A spring balancer helps to hold up a robot's arm. Two nested compression springs push on a piston, and its rod pulls the arm upright. Positions run from the rod's shoulder toward its free end.

- Rod: 70 mm up to the shoulder, then 62 mm for 47.5 mm, then a thread for an M60 nut, which holds the piston against the springs through a 3 mm washer with a 62.4 mm hole.
- Inner spring: 112 mm inside, 140 outside, ending at 12 mm; up to 4.6 kN.
- Outer spring: 146 mm inside, 182 outside, ending at 26 mm; up to 7.4 kN.
- Both must stay centred and not touch each other.
- A plastic guide ring, 178 mm inside and 12 mm wide, runs in the can's 190 mm bore and sits at the nut's end.
- Stroke about 280 mm, on every cycle of the arm.
- Greased, closed room; 500 a year.

Everything here is round and concentric, so the piston is turned from a sawn C45 blank, with a 62 mm bore for the rod.

Each spring gets its own step. The first is 110 mm across and 12 mm long and centres the inner spring with 1 mm of play all round. The second, 144 mm and 14 mm long, does the same for the outer spring, and its face carries the inner one. A flange of 186 mm, 8 mm thick, carries the outer spring's full 182 mm and stays 2 mm clear of the can. Behind it a 178 mm seat, 12 mm long, takes the guide ring with a light press.

That makes 46 mm in all, 1.5 mm less than the rod's seat. The washer reaches past the seat's end, so the nut always clamps the piston.

The springs' 12 kN is small for this much steel. The spring steps set the length, not stress.

The model, in FreeCAD:

```python
"""Piston. z runs toward the rod's free end, and the rod's shoulder is at z = 863."""

import FreeCAD as App
import Part
from FreeCAD import Vector

LEAD = 1  # lead-in chamfer of seats and shafts


def spun(points):
    """The outline (r, z) turned about z."""
    outline = Part.makePolygon([Vector(r, 0, z) for r, z in points + points[:1]])
    return Part.Face(outline).revolve(Vector(0, 0, 0), Vector(0, 0, 1), 360)


SPRING_PILOTS = [(110, 12), (144, 14)]  # each spring sits round its own step, with 1 of play; the outer one is 4 clear of the can's bore
PISTON_SEAT = 863
PISTON_THICK = 46

(d_inner, long_inner), (d_outer, long_outer) = SPRING_PILOTS
r_inner, r_outer = d_inner / 2, d_outer / 2
r_flange = 186 / 2
r_end = (178 + 0.1) / 2
r_bore = 62 / 2
c = LEAD / 2

z0 = PISTON_SEAT
z1 = z0 + long_inner
z2 = z1 + long_outer
z3 = z2 + 8
z4 = z0 + PISTON_THICK

result = spun([
    # outside, upward
    (r_inner - c, z0), (r_inner, z0 + c), (r_inner, z1),
    (r_outer - c, z1), (r_outer, z1 + c), (r_outer, z2),
    (r_flange - c, z2), (r_flange, z2 + c), (r_flange, z3 - c), (r_flange - c, z3),
    (r_end, z3), (r_end, z4 - c), (r_end - c, z4),
    # bore, downward
    (r_bore + c, z4), (r_bore, z4 - c), (r_bore, z0 + c), (r_bore + c, z0),
])
Part.show(result)
```
